A 2 kW servo motor stands out sideways from a welding positioner's upright. This part covers its top and both sides; a floor panel and an end panel are welded to it.

Datum: the motor's axis at the upright's outer face.

- Motor: 130 mm square, reaching 334 mm out. At its root is a round adapter, 274 mm across.
- Upright: 400 mm wide with a round top of 200 mm radius. M5 threads at 177.5 mm either side, 43, 123 and 203 mm below the axis.
- Floor panel: 326 mm wide, 250 mm below the axis out to 386 mm, then rising 52 mm to meet the end panel at 438 mm, with a rounded knee.
- The motor's heat must get out by itself; fingers and falling spatter must stay out.
- Visible from the cell's door.
- Welded covers vary a little in width.
- 300 a year.

The upright's round top suggests the form: an arch of 165 mm radius on straight sides, which clears the 274 mm adapter and takes the 326 mm floor between its walls. It is one sheet of 2 mm DC01, laser cut, with an ear bent out along each rear edge before the arch is rolled.

Each ear is 24 mm wide, so it ends 189 mm from the axis, inside the upright's edge. It stops 3 mm below the axis, just short of the rolled arch, because a bend can't run on into a curve. Its screw holes are slots, 11 × 6 mm, lying crosswise to take up the welded cover's width.

The vents are only in the flat side walls, so spatter falling from above passes them. Three columns of 13 slots, 85 × 5 mm, open 39 × 420 = 16,400 mm² a side, and 5 mm keeps a finger out. The lower front corner is cut to the floor panel's slope, with a 40 mm radius at the knee.

CAD program (build123d, mm):

```python
"""Tilt hood."""

from build123d import *

UPRIGHT_R = 200
SHEET_T, BEND_R, RELIEF_W = 2, 2, 2.5
TILT_COVER_R, TILT_COVER_L, TILT_COVER_DROP, TILT_COVER_CUT, TILT_COVER_KNEE = 165, 450, 250, 52, 40
END_H = 12
HOOD_L = TILT_COVER_L - END_H
TILT_EAR, TILT_EAR_TOP, EAR_R, EAR_SLOT = 24, -3, 6, (11, 6)
TILT_COVER_SCREWS = [(side * 177.5, z) for side in (-1, 1) for z in (-43, -123, -203)]
VENT_L, VENT_W, VENT_PITCH = 85, 5, 15
TILT_VENTS = [(80 + 140 * i, -28 - VENT_PITCH * k) for i in range(3) for k in range(13)]


def outline(*corners):
    """A sketch through corners (x, y), or (x, y, radius) where one is rounded."""
    if sum(a[0] * b[1] - a[1] * b[0] for a, b in zip(corners, corners[1:] + corners[:1])) < 0:
        corners = corners[::-1]
    with BuildSketch() as sketch:
        Polygon(*[c[:2] for c in corners], align=None)
        for x, y, *radius in corners:
            if radius and radius[0]:
                fillet(sketch.vertices().sort_by_distance((x, y, 0))[0], radius[0])
    return sketch.sketch


def bent(points, t, radius):
    """The section of a bent sheet: one face runs through points, the metal lies to their left."""
    ways = [(Vector(b) - Vector(a)).normalized() for a, b in zip(points, points[1:])]
    near, far = [], []
    for point, before, after in zip(points, ways[:1] + ways, ways + ways[-1:]):
        left = Vector(-before.Y - after.Y, before.X + after.X) * (t / (1 + before.dot(after)))
        turn = before.cross(after).Z
        radii = (0, 0) if abs(turn) < 1e-9 else (radius + t, radius) if turn > 0 else (radius, radius + t)
        near.append((*point, radii[0]))
        far.append((point[0] + left.X, point[1] + left.Y, radii[1]))
    return outline(*near, *far[::-1])


def arch(r, drop):
    """A round top about the origin, on straight sides."""
    with BuildSketch() as sketch:
        with BuildLine():
            Polyline((-r, 0), (-r, -drop), (r, -drop), (r, 0))
            ThreePointArc((r, 0), (0, r), (-r, 0))
        make_face()
    return sketch.sketch


EAR_ROOT = SHEET_T + BEND_R  # where an ear's bend leaves its wall


def hood(r, drop, side, ear, ear_top, vents, vent_w):
    """An arch along X, trimmed to its side view, with vents in both sides and an ear bent out where each meets the upright."""
    length = side.bounding_box().max.X
    extrude(Plane.YZ * (arch(r, drop) - arch(r - SHEET_T, drop)), length)
    extrude(Plane.XZ * side, r, both=True, mode=Mode.INTERSECT)
    with BuildSketch(Plane.XZ) as cuts:
        with Locations(*vents):
            SlotOverall(VENT_L, vent_w)
        add(outline((0, -drop), (EAR_ROOT, -drop), (EAR_ROOT, ear_top), (EAR_ROOT + 1, ear_top), (EAR_ROOT + 1, ear_top + RELIEF_W), (0, ear_top + RELIEF_W)))
    extrude(cuts.sketch, r, both=True, mode=Mode.SUBTRACT)
    section = bent([(EAR_ROOT + 1, r), (SHEET_T, r), (SHEET_T, r + ear)], SHEET_T, BEND_R)
    face = outline((r - SHEET_T, -drop), (r + ear, -drop, EAR_R), (r + ear, ear_top, EAR_R), (r - SHEET_T, ear_top))
    one = extrude(Pos(0, 0, -drop) * section, drop + ear_top, mode=Mode.PRIVATE) & extrude(Plane.YZ * face, EAR_ROOT + 1, mode=Mode.PRIVATE)
    add(one)
    mirror(one, Plane.XZ)


drop = TILT_COVER_DROP
side = outline((0, -drop), (HOOD_L - TILT_COVER_CUT, -drop, TILT_COVER_KNEE), (HOOD_L, TILT_COVER_CUT - drop), (HOOD_L, UPRIGHT_R), (0, UPRIGHT_R))
with BuildPart() as part:
    hood(TILT_COVER_R, drop, side, TILT_EAR, TILT_EAR_TOP, TILT_VENTS, VENT_W)
    with BuildSketch(Plane.YZ):
        with Locations(*TILT_COVER_SCREWS):
            SlotOverall(*EAR_SLOT)
    extrude(amount=SHEET_T, mode=Mode.SUBTRACT)

result = part.part
```
